Background: a servo rotor has surface magnets in two rows, turned 7.5 degrees from each other to smooth the torque. Its core is 28 mm long and made of 56 sheets, half under each row. One sheet shape should serve both rows.

Requirements:
- Shaft seat 16.05 mm, with a lengthwise groove 2 mm wide whose floor is 7 mm from the axis. The groove sets the angle of the core.
- Eight magnets a row, each a 40 degree arc with an inner radius of 11.02 mm including the bond. They need locating round the core.
- The core closes the magnets' flux path.
- Peak torque 1.91 N m; speed up to 5,000 rpm.
- Each row's sheets must arrive as one solid pack.
- Yearly need: 5.6 million sheets.

The sheet is stamped in 0.5 mm electrical steel M400-50A by a progressive die, which also locks the packs together.

The ring runs from a 16 mm bore to 22 mm outside. Half of a magnet's 7.7 mm width of flux turns through 3 mm of iron, about 1.3 times the magnet's own flux density, and the steel shaft behind helps. The bore presses on the seat with 0.05 mm of interference.

Eight nibs, 0.8 mm wide and 0.5 mm high, stand in the 5 degree gaps between magnets and place them for bonding. They are turned 3.75 degrees from the tab. Flip the sheet over and they lie 3.75 degrees to the other side, which gives the 7.5 degrees between rows from one tool.

The tab is 1.9 mm wide and reaches 0.8 mm into the shaft's groove. Four half-sheared dimples lock each sheet to the next. They sit under the middles of poles, where the core carries the least flux. If every sheet had these dimples, the die would lock each pack to the one before it. In the first sheet of each pack of 28, the die therefore punches four 0.98 mm holes right through in their place, and the second sheet's 1 mm dimples grip in them. The same pack still serves both rows. The program draws both sheets, and its result is the one with dimples, 27 to a pack.

The model, in CadQuery:

```python
"""Rotor lamination."""

import cadquery as cq

DIMPLE_GRIP = 0.02  # of one lamination's dimple in the next
LAMINATION_T = 0.5
DIMPLE_D = 1  # half-sheared: each lamination locks into the next
DIMPLE_H = 0.3
POLES = 8
CORE_D = 22
CORE_BORE = 16
NIB_W = 0.8  # between the magnets
NIB_H = 0.5
NIB_R = 0.25
TAB_W = 1.9  # in the shaft's groove
TAB_H = 0.8
ROTOR_DIMPLE_R = 9.6
ROTOR_DIMPLES = 4
ROW_OFFSET = 7.5  # degrees between the two rows of magnets


def make_rotor_lamination(first=False):
    """The nibs stand half the rows' offset from the tab, so that the front row's pack is the rear one turned over.
    The first sheet of a pack has holes for dimples, so that the die doesn't lock it to the pack before."""
    nibs = (
        cq.Workplane("XY")
        .polarArray(CORE_D / 2, ROW_OFFSET / 2, 360, POLES)
        .rect(2 * NIB_H, NIB_W)
        .extrude(LAMINATION_T)
        .edges("|Z")
        .fillet(NIB_R)
    )
    tab = (
        cq.Workplane("XY")
        .center(CORE_BORE / 2, 0)
        .rect(2 * TAB_H, TAB_W)
        .extrude(LAMINATION_T)
        .edges("|Z")
        .fillet(NIB_R)
    )
    lamination = (
        cq.Workplane("XY")
        .circle(CORE_D / 2)
        .circle(CORE_BORE / 2)
        .extrude(LAMINATION_T)
        .union(nibs)
        .union(tab)
    )
    # under the poles' middles, where the flux is least
    dimples = cq.Workplane("XY").polarArray(ROTOR_DIMPLE_R, magnet_angle(1, 0), 360, ROTOR_DIMPLES)
    if not first:
        lamination = lamination.union(dimples.circle(DIMPLE_D / 2).extrude(LAMINATION_T + DIMPLE_H))
    return lamination.cut(
        dimples.circle((DIMPLE_D - DIMPLE_GRIP) / 2).extrude(LAMINATION_T if first else DIMPLE_H)
    )


def magnet_angle(row, k):
    return (k + 0.5) * 360 / POLES + (row - 0.5) * ROW_OFFSET


first_sheet = make_rotor_lamination(first=True)  # one to each pack of 28
result = make_rotor_lamination()
```
